Two cords leave their drums on the side wall of an android's skull and enter coil tubes on their way to the mouth. The tubes need a fixed end there. Design it, one piece for either wall.

Datum: on the wall's outer face, midway between the cords; x along their row, y the way the tubes leave.

- Cords: 0.45 mm, at x = ±15, 5.5 mm above the wall. Tubes: 1.6 mm outside, bonded in.
- Fixing points: M2.5 threads in the servos behind the wall, at y = 13.25. On the right wall they are at x = −14 and 16, on the left at x = −16 and 14. The screws are 8 mm long; the wall takes 2 mm and the thread 3 mm.
- Load: 25 N from each tube, toward −y.
- Drums turn up to y = −6.
- Room: x = ±22 up to 5 mm above the wall, and x = ±18 from there up to 12 mm. Below y = 2 the jaw's crank and the link on its pin swing 1 to 9.5 mm above the right wall and leave less on that side: x = −18 down to y = −3, and x = −17.5 beyond.
- 60 a year.

Each tube pushes back toward its drum with the cord's full 25 N, so the piece needs solid seats and a short way to the screws. A bar 35 × 6 mm and 8 mm high stands across both cords. Each seat is 1.7 mm wide and 4.5 mm deep, enough to bond the tube, and a 0.9 mm hole goes on for the cord. The bar's back edge is at y = −3, 3 mm clear of the drums.

Two feet, 3 mm thick, reach forward to the screws and widen from 5.8 mm at the bar to 10 mm; 3 + 2 + 3 mm uses up the screw. The thrust pulls along the feet.

The screws are 1 mm to one side of the tubes on one wall and 1 mm to the other side on the opposite wall. Slots 4.8 mm long take both, so there is no left and right version. They run across the pull, so it can't slide the bar along them.

Tough resin, printed standing on its foot, needs no tool for 60 pieces.

The model, in FreeCAD:

```python
"""Tube bar. Its feet are slotted, so that it fits either wall."""

import FreeCAD as App
import Part
from FreeCAD import Vector

BUS_HORN = 2
BUS_HOLES = [(x, y) for x in (-8, 32) for y in (-11, 11)]  # M2.5 on 40 x 22, front and back
SPACER = 1
PLATE = 3
SHEET = 2
CRANK_FACE = BUS_HORN + SPACER + PLATE
CORD_SERVOS = {"frown": (16.25, 43.25), "smile": (46.25, 43.25)}
ROPE = 0.45
TUBE = 1.6
GROOVE_UP = 1.5
BAR_Y = 19.25
BAR_Z = 62
BAR_SCREWS = [(y + BUS_HOLES[2][1], z + BUS_HOLES[2][0]) for y, z in CORD_SERVOS.values()]  # the tube bar shares one screw of each servo
STOP_THICK = 8
TUBE_GRIP = 4.5
Y, Z = Vector(0, 1, 0), Vector(0, 0, 1)


def corners(size, at=(0, 0)):
    return [(at[0] + a * size[0] / 2, at[1] + b * size[1] / 2) for a, b in ((-1, -1), (1, -1), (1, 1), (-1, 1))]


def paired(points):
    """Points and their mirror images, in order round an outline."""
    return list(points) + [(-u, v) for u, v in reversed(points)]


def plate(points, radius, thick):
    """A polygonal plate with rounded corners, standing on z = 0."""
    wire = Part.makePolygon([Vector(u, v, 0) for u, v in points + points[:1]])
    solid = Part.Face(wire).extrude(Z * thick)
    return solid.makeFillet(radius, [e for e in solid.Edges if e.BoundBox.ZLength > thick / 2])


def slot(u0, u1, v, r, thick):
    """A slot along x, between the centres of its round ends."""
    a, b, c, d = Vector(u0, v - r, 0), Vector(u1, v - r, 0), Vector(u1, v + r, 0), Vector(u0, v + r, 0)
    edges = [
        Part.LineSegment(a, b).toShape(),
        Part.Arc(b, Vector(u1 + r, v, 0), c).toShape(),
        Part.LineSegment(c, d).toShape(),
        Part.Arc(d, Vector(u0 - r, v, 0), a).toShape(),
    ]
    return Part.Face(Part.Wire(edges)).extrude(Z * thick)


def tube_stop(tubes, high):
    """Stands on the frame's wall and takes the ends of the coil tubes, which leave toward +y."""
    stop = plate(corners((tubes[-1] - tubes[0] + 5, 6)), 1, STOP_THICK)
    for x in tubes:
        stop = stop.cut(Part.makeCylinder((ROPE + 0.45) / 2, 6, Vector(x, -3, high), Y))
        stop = stop.cut(Part.makeCylinder((TUBE + 0.1) / 2, TUBE_GRIP, Vector(x, 3 - TUBE_GRIP, high), Y))
    return stop


BAR_HIGH = CRANK_FACE - SHEET + GROOVE_UP
BAR_TUBES = CORD_SERVOS["smile"][0] - CORD_SERVOS["frown"][0]

tubes, reach, shift = (-BAR_TUBES / 2, BAR_TUBES / 2), BAR_SCREWS[0][1] - BAR_Z, BAR_SCREWS[0][0] - BAR_Y + BAR_TUBES / 2
part = tube_stop(tubes, BAR_HIGH)
for x in tubes:
    foot = plate([(x + u, v) for u, v in paired([(2, 0), (5, reach - 3), (5, reach + 3.5)])], 1, PLATE)
    part = part.fuse(foot.cut(slot(x - shift, x + shift, reach, 1.4, PLATE)))

result = part.removeSplitter()
Part.show(result)
```
